Please design a cap that hides the axle nut of a cart's drive wheel. It should push on by hand and come off with a screwdriver when the nut needs tightening.

The aluminium rim has a flat outer face with a 36 mm bore in its middle. Inside the bore, from 5.5 to 8 mm below the face, runs a groove of 37.4 mm diameter. The 12 mm axle ends level with the face, and the nut lies below it. Spoke windows begin 33 mm from the axis.

The wheel turns at 83 rpm at most and gets wiped with disinfectant. The cap carries no load except knocks and its own grip. We need 100 a year, in the rim's silver colour.

A snap-on cap with undercut fingers would need a costly mould, so it is printed in PA12 powder and painted silver. PA12 also stands the bending.

A domed disc, 54 mm across and 7 mm high, covers the bore and ends 6 mm short of the spoke windows. Its underside is hollowed by 3 mm in the middle, clear of the axle's end.

Six fingers reach into the bore, each about 6.5 mm wide and 1.1 mm thick. Their barbs stand 0.4 mm over the bore's edge, into the groove. Pushing them in strains the root by about 1.5 × 1.1 × 0.4 / 6.1² = 1.8%.

The barbs slope at 45° on the back too, so a pull releases them without breaking. A notch in the disc's edge, 8 mm wide and 1.2 mm high, lets a screwdriver in.

The part in CadQuery (millimetres):

```python
"""Hub cap. Six fingers snap into the rim's groove. Their barbs slope 45 degrees at the back, and a notch in the edge takes a screwdriver."""

import cadquery as cq

RIM_WEB = 60
NUT_ROOM = 36
CAP_GROOVE = (0.7, 52, 54.5)  # depth, and from where to where above the hub's inner end; the rim's outer face is at RIM_WEB, and is the cap's z = 0

r, catch = NUT_ROOM / 2 - 0.1, CAP_GROOVE[2] - RIM_WEB - 0.1
crown = (27**2 + (7 - 2.2) ** 2) / (2 * (7 - 2.2))  # radius of the domed face, level at the middle

cap = (
    cq.Workplane("XZ")
    .polyline([(0, 3), (r - 1.1, 1), (r - 1.1, catch - 2.3), (r - 0.3, catch - 2.3), (r + 0.5, catch - 0.8), (r + 0.5, catch - 0.5), (r, catch), (r, 0), (27, 0), (27, 2.2)])
    .threePointArc((13.5, 7 - crown + (crown**2 - 13.5**2) ** 0.5), (0, 7))
    .close()
    .revolve(360, (0, 0, 0), (0, 1, 0))
)
gaps = cq.Workplane("XY").polarArray(r, 0, 360, 6).rect(6, 12).extrude(-10)
notch = cq.Workplane("XY").center(27, 0).rect(10, 8).extrude(1.2)

result = cap.cut(gaps).cut(notch)
```
